- Function: joins a forked push rod to a robot's forearm, so that the rod can tilt it.
- Datum: the forearm's middle plane. Its side walls, of 3 mm aluminium sheet, lie at ±59 mm outside.
- A boss on each wall, reaching out to ±104.5 mm, holds the part and will be bored to suit it.
- The fork's two eyes are ball joints of 12 mm bore and 16 mm width, centred at ±115 mm. A 2.5 mm washer lies inside each, and an M12 x 35 screw with another washer holds it.
- Inside the forearm, chains and their turnbuckles pass above and below, at least 28 mm from the part's axis.
- The rod brings 2.8 kN at worst, of which one eye takes 2.0 kN. The load reverses.
- One per robot, 50 robots a year.

Each eye hangs outside its boss, and the boss stands on thin sheet that flexes. The pin must therefore carry the bending from wall to wall, and the wall is the place to check. The load acts 56 mm beyond it: 2.0 kN x 56 mm = 112 N m. A solid 20 mm pin has a section modulus of 785 mm³, which gives 143 MPa. Even unhardened, 42CrMo4 endures about twice that in reversed bending.

The load acts 10.5 mm beyond the end face: 2.0 kN x 10.5 mm = 21 N m. A 20 mm pin with an M12 thread has a section modulus of 683 mm³ there, which gives 31 MPa. The screw is weaker: left loose, it would bend with about 220 MPa at each reversal. A clamp of over 6 kN keeps the faces shut, but to spare the screw it must also hold the eye's 2.0 kN by friction. At a friction of 0.1 that takes 20 kN, and a tightened M12 of class 8.8 gives about 40.

The pin goes right through. Both bosses then share one straight axis, and at least 18 mm remain to the chains on either side.

It is 209 mm long, from washer to washer, so the screws clamp balls and washers against its ends. The threads are 20 mm deep.

I use 42CrMo4 bar, faced, tapped and ground to 19.96 mm. That slides into a 20 mm bore with 0.04 mm of play, and the pin can be drawn out for service.

The model, in build123d:

```python
"""Rod pin."""

from build123d import *

PLAY = 0.04
EDGE = 0.5
PITCH = {3: 0.5, 4: 0.7, 5: 0.8, 6: 1, 8: 1.25, 10: 1.5, 12: 1.75, 16: 2, 20: 2.5}
AXLE_D = 20
PRONG_Y = 115
BALL_W = 16
WASHER_T = 2.5
PIN_END = PRONG_Y - BALL_W / 2 - WASHER_T
FLIP = Rot(180, 0, 0)
UNDER = (Align.CENTER, Align.CENTER, Align.MAX)


def within(frame, seats, lift=0):
    return [frame * seat * Pos(0, 0, lift) for seat in seats]


def holes(seats, d, depth):
    """Holes that go down from each seat."""
    with Locations(*seats):
        Cylinder(d / 2, depth, align=UNDER, mode=Mode.SUBTRACT)


def taps(seats, m, depth):
    """Blind threads, with the core hole three pitches deeper."""
    holes(seats, m, depth)
    holes(seats, m - PITCH[m], depth + 3 * PITCH[m])


def outline(corners, plane=Plane.XY, inset=0):
    """A polygon of (x, y) or (x, y, corner radius)."""
    turning = sum(a[0] * b[1] - a[1] * b[0] for a, b in zip(corners, [*corners[1:], corners[0]]))
    with BuildSketch(plane) as shape:
        Polygon(*[c[:2] for c in corners][::1 if turning > 0 else -1], align=None)
        for x, y, *radius in corners:
            if radius:
                fillet(shape.vertices().sort_by_distance((x, y, 0))[0], radius[0])
        if inset:
            offset(amount=-inset)
    return shape.sketch


def turned(z0, outside, inside=0, edge=EDGE):
    """Revolves steps of (diameter, up to z) that begin at z0, with lead-in chamfers. inside is a bore, or steps too."""
    def corners(steps):
        starts = [z0, *(z for _, z in steps)]
        return [Vector(d / 2, z) for (d, end), start in zip(steps, starts) for z in (start, end)]

    points = corners(outside) + corners(inside if isinstance(inside, list) else [(inside, outside[-1][1])])[::-1]
    profile = []
    for before, point, after in zip([points[-1], *points], points, [*points[1:], points[0]]):
        into, out = point - before, after - point
        if edge and point.X and into.cross(out).Z > 0 and min(into.length, out.length) > 2.5 * edge:
            profile += [point - into.normalized() * edge, point + out.normalized() * edge]
        else:
            profile.append(point)
    revolve(outline([(p.X, p.Y) for p in profile], Plane.XZ), Axis.Z)


with BuildPart() as pin:
    turned(-PIN_END, [(AXLE_D - PLAY, PIN_END)])
    taps(within(Pos(), [Pos(), FLIP], PIN_END), 12, 20)

result = pin.part
```
